- Takes current from one busbar to a feed lead in a plug-on adapter.
- Datum: x from the bar's edge across its face, z forward from its front face.
- Bar: at least 12 mm wide; slides in toward x 0 and must lift the contact by 0.7 mm.
- Spring: 7 mm outside, axis at x 6.5, pressing with 29 N.
- Adapter floor: top at z 2.8, with a window from x 0 to 16.5; beyond it a guide 10.4 mm wide ends at x 21.2.
- Wall behind the window: x −2.3 to −0.2, with a notch 10.4 mm wide whose bottom is at z 5.1.
- Feed lead: 8.4 mm² copper, welded on at x −9, z 6.3, leaving toward −x.
- Surge: 20 kA, 8/20 µs, heating integral 5,600 A²s. A mains fault of up to 25 kA lasts until the backup opens. No steady load current.
- 60,000 a year.

One copper strip, 10 × 1.2 mm, does the whole job: a flat sole on the bar, a ramp and heel on one side, a raised weld tab on the other. Copper conducts well, and the separate spring supplies the force. A progressive die blanks and bends it; silver plating keeps the touching face conductive.

- **Section:** 12 mm². One surge warms it by 5,600 × 1.75e-8 / ((12e-6)² × 3.45e6) = 0.2 K. The 25 kA fault is to be tested.
- **Sole:** about 7.2 mm lies flat between the bends, just enough for the 7 mm spring. It hangs 0.7 mm below the bar's face, which gives the lift.
- **Ramp:** it rises at about 33° toward the incoming bar, so the edge lifts the contact instead of butting against it.
- **Heel:** it rests on the floor past the window and stays in line between the guides.
- **Upright:** it carries the tab over the wall, the tab's flat underside 0.6 mm above the notch. The bend between them passes the wall's edge at x −0.2 by only 0.08 mm, so with no bar in, the spring tips it onto that edge; a bar lifts it about 0.4 mm clear.
- **Bends:** 1.5 mm inside radius, more than the thickness, so the copper doesn't crack.

The part in build123d (millimetres):

```python
"""Bar contact. Origin at the edge of the inserted bar, 0.3 in front of its face; the bar lifts it by its ramp"""

from build123d import *

DRAFT = 0.5
BAR_Z = 32.5
FLOOR_Z = 35
CONTACT_TAB = 6
CONTACT_DROP = 1
STRIP, STRIP_WIDE, STRIP_BEND = 1.2, 6.4, 1.5
Y = Plane.XZ


def poly(*corners):
    """A closed outline; a corner's third number is its radius."""
    with BuildSketch() as sketch:
        Polygon(*[c[:2] for c in corners], align=None)
        for x, y, radius in (c for c in corners if len(c) == 3):
            fillet(sketch.vertices().sort_by_distance((x, y, 0))[0], radius)
    return sketch.face()


def band(path, thick=STRIP, bend=STRIP_BEND):
    """The edge view of a strip that is bent along its middle line."""
    points = [Vector(p) for p in path]
    normals = [(b - a).normalized().rotate(Axis.Z, 90) for a, b in zip(points, points[1:])]
    sides = {1: [], -1: []}
    for point, before, after in zip(points, normals[:1] + normals, normals + normals[-1:]):
        for side, corners in sides.items():
            at, turn = point + (before + after) * side * thick / 2 / (1 + before.dot(after)), before.cross(after).Z * side
            corners.append((at.X, at.Y) if before is after else (at.X, at.Y, bend if turn > 0 else bend + thick))
    return poly(*sides[1], *sides[-1][::-1])


def prism(plane, sketch, start, end, taper=DRAFT):
    """A sketch extruded between two places on the plane's axis; it narrows toward the end."""
    axis = Vector(*map(abs, plane.z_dir))
    with BuildPart() as feature:
        extrude(Pos(axis * start) * plane.location * sketch, end - start, dir=axis)
        if taper and abs(end - start) > 3:
            walls = [face for face in feature.faces() if abs(face.normal_at().dot(axis)) < 0.5]
            draft(walls, Plane(axis * start, z_dir=axis * (end - start)), taper)
    return feature.part


def strip(path, wide=STRIP_WIDE, thick=STRIP, bend=STRIP_BEND):
    return prism(Y, band(path, thick, bend), -wide / 2, wide / 2, 0)


heel, sole = FLOOR_Z - BAR_Z + STRIP / 2, STRIP / 2 - CONTACT_DROP

result = strip([(-9, CONTACT_TAB), (0.8, CONTACT_TAB), (0.8, sole), (10.7, sole), (16, heel), (21, heel)], 10)
```
